A 15 mm upright shaft leaves the dry gear housing of a pond skimmer and turns a fan in the water above. Your part carries the shaft's bearing and seals and holds a brake underneath. Heights are from the housing's top face.

- Housing: bore 78, top face 104 across, M5 threads at radius 45, at 45° and every 90°.
- Bearing 6202 (35 × 11), from −5 to +6. The shaft has a collar directly above it, 20 across and 3 high.
- Brake: 71 across, its face at −10, three M3 screws at radius 32.5, 3.2 N m.
- Fan: its hub sits on the shaft at 31.5. A bell 76 wide inside hangs from it down to 20.5.
- A guard plate with a 41 mm bore lies on top of your flange.

Pond water at up to 1 m depth stands above, and nothing may reach the bearing. All inner parts must go in from below. Make it for 50 machines a year.

Bearing, seals and nose must be concentric, so all of them are turned in 6061, which is then anodised. The bores step down from below: 34.99 for the bearing, 30 for the first lip seal, 26 for the second and 20 at the top lip. Everything therefore enters from the nose, and a circlip in a 37 mm groove holds the bearing.

Two seals with a 4 mm grease space between them keep water from the bearing. They stand in a cap 40 across that rises to height 30, inside the fan's bell and 1.5 under its hub.

The flange is 104 across and 8 thick. The nose reaches down 10 to the brake, with an O-ring groove 2 deep that squeezes a 2.5 mm cord by a fifth. Three blind M3 threads hold the brake. At 32.5 mm each takes 3,200/(3 × 32.5) = 33 N.

The part in OpenSCAD (millimetres):

```openscad
// Fan carrier. Its z = 0 lies 10 above the housing's top face.

$fn = 192;

eps = 0.01;

PITCH = 0.5;         // M3
CLEAR = 5.5;         // M5
DRILL_POINT = 0.18;  // height of a 140 degree point over its diameter
LEAD_IN = 0.5;
BRAKE_SCREW_D = 3;
BRAKE_SCREW_R = 32.5;
BRAKE_SCREWS = 3;
BRAKE_THREAD = 7;
SPIGOT_PLAY = 0.06;
BEARING_W = 11;
HOUSING_D = 34.99;
INNER_SEAL_D = 30;
INNER_SEAL_AT = 0;
OUTER_SEAL_D = 26;
OUTER_SEAL_AT = 11;
SEAL_W = 7;
CIRCLIP_GROOVE_D = 37;
CIRCLIP_GROOVE_W = 1.6;
CARRIER_NOSE = 20;
CARRIER_FLANGE_T = 8;
CARRIER_CAP_D = 40;
CARRIER_CAP_H = 20;
CARRIER_LIP_D = 20;
CARRIER_GROOVE_DOWN = 6.5;
CARRIER_GROOVE_W = 3.15;
CARRIER_GROOVE_DEPTH = 2;
CARRIER_D = 78;
CARRIER_FLANGE_D = 104;
CARRIER_FLANGE_AT = -10;
CARRIER_SCREWS = 4;
CARRIER_SCREW_R = 45;
BEARING_AT = -15;
BEARING_END = BEARING_AT + BEARING_W;

// The point at that distance from one corner towards another.
function toward(from, to, distance) =
    let (a = [from[0], from[1]], b = [to[0], to[1]])
    a + (b - a) * distance / norm(b - a);

// An outline whose corners with a third number are cut back by that much.
function chamfered(points) =
    let (n = len(points))
    [for (i = [0 : n - 1])
        let (p = points[i])
        each len(p) == 3
            ? [toward(p, points[(i + n - 1) % n], p[2]),
               toward(p, points[(i + 1) % n], p[2])]
            : [p]];

// A round piece, from the (radius, height) corners of its half section.
module turned(points) {
    rotate_extrude()
        polygon(chamfered(points));
}

module ring(inner, outer, z0, z1) {
    turned([[inner, z0], [outer, z0], [outer, z1], [inner, z1]]);
}

// How deep the tap drill goes for a thread of that depth.
function drilled_depth(depth) = depth + 3 * PITCH;

// The room of a blind tapped hole, down from z = 0.
module blind_thread(d, depth) {
    core = d - PITCH;
    deep = drilled_depth(depth);
    turned([
        [0, 1],
        [d / 2, 1],
        [d / 2, -depth],
        [core / 2, -depth],
        [core / 2, -deep],
        [0, -deep - DRILL_POINT * core]
    ]);
}

module carrier_holes() {
    for (k = [0 : CARRIER_SCREWS - 1])
        rotate([0, 0, 45 + k * 360 / CARRIER_SCREWS])
            translate([CARRIER_SCREW_R, 0, CARRIER_FLANGE_AT - eps])
                cylinder(d = CLEAR, h = CARRIER_FLANGE_T + 2 * eps);
}

module brake_holes() {
    for (k = [0 : BRAKE_SCREWS - 1])
        rotate([0, 0, k * 360 / BRAKE_SCREWS])
            translate([BRAKE_SCREW_R, 0, -CARRIER_NOSE])
                rotate([180, 0, 0])
                    blind_thread(BRAKE_SCREW_D, BRAKE_THREAD);
}

nose = (CARRIER_D - SPIGOT_PLAY) / 2;
flange = CARRIER_FLANGE_D / 2;
flange_top = CARRIER_FLANGE_AT + CARRIER_FLANGE_T;

CARRIER_OUTSIDE = [
    [nose, -CARRIER_NOSE, 1],
    [nose, CARRIER_FLANGE_AT],
    [flange, CARRIER_FLANGE_AT, LEAD_IN],
    [flange, flange_top, LEAD_IN],
    [CARRIER_CAP_D / 2, flange_top],
    [CARRIER_CAP_D / 2, CARRIER_CAP_H, 1]
];

CARRIER_INSIDE = [
    [CARRIER_LIP_D / 2, CARRIER_CAP_H],
    [CARRIER_LIP_D / 2, OUTER_SEAL_AT + SEAL_W],
    [OUTER_SEAL_D / 2, OUTER_SEAL_AT + SEAL_W],
    [OUTER_SEAL_D / 2, INNER_SEAL_AT + SEAL_W, LEAD_IN],
    [INNER_SEAL_D / 2, INNER_SEAL_AT + SEAL_W],
    [INNER_SEAL_D / 2, BEARING_END, LEAD_IN],
    [HOUSING_D / 2, BEARING_END],
    [HOUSING_D / 2, -CARRIER_NOSE, LEAD_IN]
];

// Diameter and lower flank of the groove for its O-ring.
groove_d = CARRIER_D - 2 * CARRIER_GROOVE_DEPTH;
groove_z = CARRIER_FLANGE_AT - CARRIER_GROOVE_DOWN;

module carrier_body() {
    difference() {
        turned(concat(CARRIER_OUTSIDE, CARRIER_INSIDE));
        ring(groove_d / 2, CARRIER_D, groove_z, groove_z + CARRIER_GROOVE_W);
        ring(INNER_SEAL_D / 2, CIRCLIP_GROOVE_D / 2, BEARING_AT - CIRCLIP_GROOVE_W, BEARING_AT);
        carrier_holes();
    }
}

difference() {
    carrier_body();
    brake_holes();
}
```
